- Skin for the pad side and flanks of a robot finger's first link.
- Datum: the root bend axis; y along the finger, z toward the pad, x across.
- Frame: 25 mm wide, top at z 11.2, y 28.5 to 57.2, with M1.6 threads in its sides at y 31 and 47, z 3.
- Fork between root and frame: 32.6 mm wide up to y 21, then narrowing to 27 mm at y 28.5.
- Root bearings and shims reach x 17.2 and −16.6, 9.2 mm in diameter. The cover goes on from the pad's side.
- Neighbouring fingers: parallel, with centre lines as close as 37.3 mm.
- Fixed knuckle cap: 27 mm diameter, centred on the root.
- Middle joint at y 67.8: frame lugs of 8.7 mm radius; the next link's plates are 21.2 mm apart inside.
- A lid closes the back below z −9.8.
- It carries a bonded rubber pad and flush side plates 0.5 mm thick.
- Load: 49 N on the middle of the pad, 40 mm from the root, when the finger closes at full torque, 1.96 N m.
- Dry room; 80 needed yearly.

Neighbouring fingers fix the width: 37 mm over the cheeks leaves 0.3 mm at the closest. Inside, open grooves 9.8 mm wide let the cover drop past the root bearings. Their floors at x ±17.4 leave 1.1 mm of wall.

The roof lies 0.2 mm above the frame, so under a hard grip it rests on metal and relieves the four side screws. A recess 0.7 mm deep holds the pad, and 0.5 mm recesses take the side plates.

A round arch of 16.5 mm radius at the rear clears the knuckle cap. In front, a hood covers the middle joint. Its inner radius of 9.6 mm clears the lugs' round ends by 0.9 mm, and their straight tops behind the joint by 0.4 mm. Its width of 20.4 mm leaves 0.4 mm to each plate of the next link.

The hood's lower rear edge has a 0.5 mm chamfer. Left sharp, at y 57.4 and z 10.2, it would stand only 0.08 mm off the 2.2 mm fillets where the lugs leave the frame, which is less than powder printing holds. The chamfer opens the gap to about 0.2 mm, as over the frame.

Hood, grooves and recesses face several ways and would need slides in a mould. PA12 powder printing makes them in one piece.

CAD program (build123d, mm):

```python
"""First cover."""

import math
from functools import cache
from build123d import *

FIRST_LENGTH = 67.8
CLEARANCE = {1.6: 1.8, 2: 2.2, 2.5: 2.7, 3: 3.4, 6: 6.6}
CAP_HEAD = {1.6: (3, 1.5), 2: (3.8, 1.5), 2.5: (4.5, 2)}  # ISO 4762: head, key
PAN_HEAD = {1.6: (3.2, 1.3), 2: (4, 1.6), 2.2: (4.2, 1.8)}  # ISO 7045 and 7049: head, height
FINGER_BEARING = (4, 8, 3, 9.2, 0.6)
SEAT_DEPTH = FINGER_BEARING[2] - FINGER_BEARING[4]
FORK_INSIDE = 13.9
FORK_WAIST_Y = 21
FORK_OUTSIDE = FORK_INSIDE + SEAT_DEPTH
FRAME_START, FRAME_END, FRAME_HALF_WIDTH, FRAME_HALF_HEIGHT = 28.5, 57.2, 12.5, 11.2
SIDE_SCREW_Y, SIDE_SCREW_Z, SIDE_SCREW_SEAT = (31, 47), 3, 14.3
COVER_TAPER = 3
FIRST_COVER = [(y, 19 - y * math.tan(math.radians(COVER_TAPER)), top, bottom) for y, top, bottom in ((-9, 16.5, -16.5), (22, 15.8, -16.5), (50, 14.2, -16.3), (66, 13.2, -15))]
FIRST_COVER_END = 56.4
FIRST_LID_Z = -9.5
ARCH_R, ARCH_Y, CHEEK_INSIDE = 16.6, 6.8, FORK_OUTSIDE + 0.3
CHEEK_OUTSIDE, CHEEK_TAIL, CHEEK_TAPER_Y = 18.5, (17.7, -8.6), -4.5  # half widths that let two fingers spread side by side, and their tails swing toward each other
BEARING_WAY = (9.8, 17.4)  # width and floor of the grooves by which the cover clears the fork's bearings
BARREL_R, BARREL_WALL, BARREL_HALF, BARREL_WINDOW = 11.3, 1.7, 10.2, 5.3
HOOD_RAMP = 2.4
MIDDLE_EAR_R = 10.6
CAP_R = 13.5
PAD_SUNK = 0.7
PAD_PLAY = 0.15
FIRST_PAD = ((13.8, 12), (11.2, 55))  # half width and y at its ends
FIRST_PAD_RIM = 1.8
INLAY_THICK = 0.5
FIRST_INLAY = (16, 53, 15)


def facing(at, way):
    """The plane at a point whose normal is the given way."""
    return Plane(origin=at, z_dir=way)


def slab(x, y, z):
    """A box between two values of x, y and z."""
    return Solid.make_box(abs(x[1] - x[0]), abs(y[1] - y[0]), abs(z[1] - z[0]), Plane((min(x), min(y), min(z))))


def rod(at, way, d, length):
    return Solid.make_cylinder(d / 2, length, facing(at, way))


def barrel(y, r, x):
    """A cylinder about the joint axis at y, between two values of x."""
    return rod((min(x), y, 0), (1, 0, 0), 2 * r, abs(x[1] - x[0]))


def head_room(d):
    return max(CAP_HEAD.get(d, (0,))[0], PAN_HEAD.get(d, (0,))[0]) + 0.4


def counterbored(seat, way, d, depth, above=30):
    """A clearance hole from the head's seat onward, and room for the head above the seat."""
    return rod(seat, way, CLEARANCE.get(d, d + 0.3), depth).fuse(rod(seat, -Vector(way), head_room(d), above))


def outline(corners):
    """A face from corners (u, v) or (u, v, radius)."""
    with BuildSketch() as sketch:
        Polygon(*[c[:2] for c in corners], align=None)
        for u, v, *radius in corners:
            if radius:
                fillet(sketch.vertices().sort_by_distance((u, v, 0))[0], radius[0])
    face = sketch.face()
    return face if face.normal_at().Z > 0 else -face


def both_sides(half):
    """The corners of an outline that is symmetric about u = 0, from those of its right half."""
    return [*half, *[(-c[0], *c[1:]) for c in reversed(half) if c[0]]]


def prism(face, axis, start, end):
    """A face drawn in (x, y), (y, z) or (x, z), run along z, x or y between two values."""
    plane = {"z": Plane.XY.offset(start), "x": Plane.YZ.offset(start), "y": Plane.XZ.offset(-end)}[axis]
    return Solid.extrude(plane * face, plane.z_dir * (end - start))


def link_skin(rows, inset=0.0, crown=1.3, corner=2.6):
    """A finger link's outer body: flat sides, a crowned top and bottom, and rounded edges."""
    wires = []
    for y, half, top, bottom in rows:
        half, top, bottom = half - inset, top - inset, bottom + inset
        with BuildSketch() as section:
            with BuildLine():
                ThreePointArc((-half, top - crown), (0, top), (half, top - crown))
                Line((half, top - crown), (half, bottom + crown))
                ThreePointArc((half, bottom + crown), (0, bottom), (-half, bottom + crown))
                Line((-half, bottom + crown), (-half, top - crown))
            make_face()
            fillet(section.vertices(), corner - inset)
        wires.append(Plane.XZ.offset(-y) * section.face().outer_wire())
    return Solid.make_loft(wires)


def first_pad_field(play=0.0):
    """The room over the first link that its pad takes."""
    (near, start), (far, end) = FIRST_PAD
    with BuildPart() as field:
        add(prism(outline(both_sides([(near + play, start), (far + play, end + play)])), "z", 8, 22))
        add(rod((0, ARCH_Y, 0), (0, 0, 1), 2 * (ARCH_R + FIRST_PAD_RIM - play), 30), mode=Mode.SUBTRACT)
    return field.part


@cache
def first_hull():
    """Cover and lid of the first link, before they are parted."""
    room = both_sides([(CHEEK_INSIDE, -12), (CHEEK_INSIDE, FORK_WAIST_Y + 0.2), (FRAME_HALF_WIDTH + 1.3, FRAME_START + 0.3), (FRAME_HALF_WIDTH + 0.8, 70)])
    side_view = [(CHEEK_TAIL[1], -5.3, 8.4), (CHEEK_TAIL[1], 8, 7), (21, 17), (FIRST_COVER_END, 17), (FIRST_COVER_END, 0), (61, -6), (61, -14), (57, -18), (18, -18)]
    with BuildPart() as hull:
        add(link_skin(FIRST_COVER))
        add(prism(outline(side_view), "x", -25, 25), mode=Mode.INTERSECT)
        add(prism(outline(both_sides([(CHEEK_TAIL[0], CHEEK_TAIL[1] - 0.1), (CHEEK_OUTSIDE, CHEEK_TAPER_Y, 10), (CHEEK_OUTSIDE, 70)])), "z", -20, 20), mode=Mode.INTERSECT)
        add(barrel(FIRST_LENGTH, MIDDLE_EAR_R + 0.8, (-25, 25)), mode=Mode.SUBTRACT)
        add(prism(outline(room), "z", -FRAME_HALF_HEIGHT - 1.3, FRAME_HALF_HEIGHT + 0.2), mode=Mode.SUBTRACT)
        add(slab((-11.8, 11.8), (-12, FIRST_COVER_END + 2), (-14.4, 0)), mode=Mode.SUBTRACT)  # room for the board's parts
        add(slab((-13.8, 13.8), (FORK_WAIST_Y, 50.5), (-14.1, -FRAME_HALF_HEIGHT)), mode=Mode.SUBTRACT)  # and for the sensors' plugs and leads
        add(rod((0, ARCH_Y, 0), (0, 0, 1), 2 * ARCH_R - 0.2, 20), mode=Mode.SUBTRACT)  # arch round the knuckle cap
        add(barrel(0, 21.2, (-CAP_R - 0.8, CAP_R + 0.8)) & slab((-20, 20), (0, 30), (0, 30)), mode=Mode.SUBTRACT)  # its rim passes under the arch
        add(prism(outline(both_sides([(CHEEK_INSIDE, -12), (CHEEK_INSIDE, ARCH_Y - 1), (ARCH_R - 1, ARCH_Y + 4, 0.5), (7, 18, 8)])), "z", -20, 20), mode=Mode.SUBTRACT)
    return hull.part


def first_inlay_plane(side):
    """The floor of the side plate's recess; x runs along the link."""
    along = (-side * math.sin(math.radians(COVER_TAPER)), math.cos(math.radians(COVER_TAPER)), 0)
    out = (side * along[1], abs(along[0]), 0)
    return Plane(origin=(side * FIRST_COVER[0][1], FIRST_COVER[0][0], SIDE_SCREW_Z), x_dir=along, z_dir=out).offset(-INLAY_THICK)


def first_inlay_face(play=0.0):
    start, end, height = FIRST_INLAY
    start, end, half = start - FIRST_COVER[0][0] - play, end - FIRST_COVER[0][0] + play, height / 2 + play
    return outline([(start, -half, half - 0.4), (end, -half, 1.5), (end, half, 1.5), (start, half, half - 0.4)])


with BuildPart() as cover:
    add(first_hull())
    add(slab((-25, 25), (-20, 80), (-25, FIRST_LID_Z)), mode=Mode.SUBTRACT)
    with BuildPart(mode=Mode.PRIVATE) as hood:  # over the middle joint's gears
        add(barrel(FIRST_LENGTH, BARREL_R, (-BARREL_HALF, BARREL_HALF)))
        ceiling, neck = FRAME_HALF_HEIGHT + 0.2, FRAME_END + 0.2
        add(prism(outline([(FIRST_COVER_END - 0.8, ceiling), (FIRST_COVER_END - 0.8, ceiling + HOOD_RAMP - 0.8), (FIRST_COVER_END, ceiling + HOOD_RAMP - 0.4), (FIRST_COVER_END + HOOD_RAMP, ceiling),
                           (FIRST_LENGTH, BARREL_R - 0.05), (FIRST_LENGTH, 9.4), (neck + 1.8, 9.4), (neck + 0.45, 10), (neck, 10.7), (neck, ceiling)]), "x", -BARREL_HALF, BARREL_HALF))  # its lower rear edge is chamfered, to clear the fillets of the frame's lugs
        add(barrel(FIRST_LENGTH, BARREL_R - BARREL_WALL, (-20, 20)), mode=Mode.SUBTRACT)
        add(slab((-20, 20), (40, 90), (-20, 3)), mode=Mode.SUBTRACT)
        add(slab((-20, 20), (40, FIRST_LENGTH - 3), (-20, 9.4)), mode=Mode.SUBTRACT)
        add(slab((-BARREL_WINDOW, BARREL_WINDOW), (FIRST_LENGTH - 0.8, 90), (-20, 20)), mode=Mode.SUBTRACT)
    add(hood.part)
    width, floor = BEARING_WAY
    add([barrel(0, width / 2, (-floor, floor)), slab((-floor, floor), (-width / 2, width / 2), (-20, 0))], mode=Mode.SUBTRACT)
    add(first_pad_field(PAD_PLAY) - link_skin(FIRST_COVER, PAD_SUNK), mode=Mode.SUBTRACT)
    for side in (-1, 1):
        add(Solid.extrude(first_inlay_plane(side) * first_inlay_face(PAD_PLAY), first_inlay_plane(side).z_dir * 2), mode=Mode.SUBTRACT)
        for y in SIDE_SCREW_Y:
            add(rod((side * FRAME_HALF_WIDTH, y, SIDE_SCREW_Z), (side, 0, 0), 4.6, 2))
            add(counterbored((side * SIDE_SCREW_SEAT, y, SIDE_SCREW_Z), (-side, 0, 0), 1.6, 3), mode=Mode.SUBTRACT)

result = cover.part
```
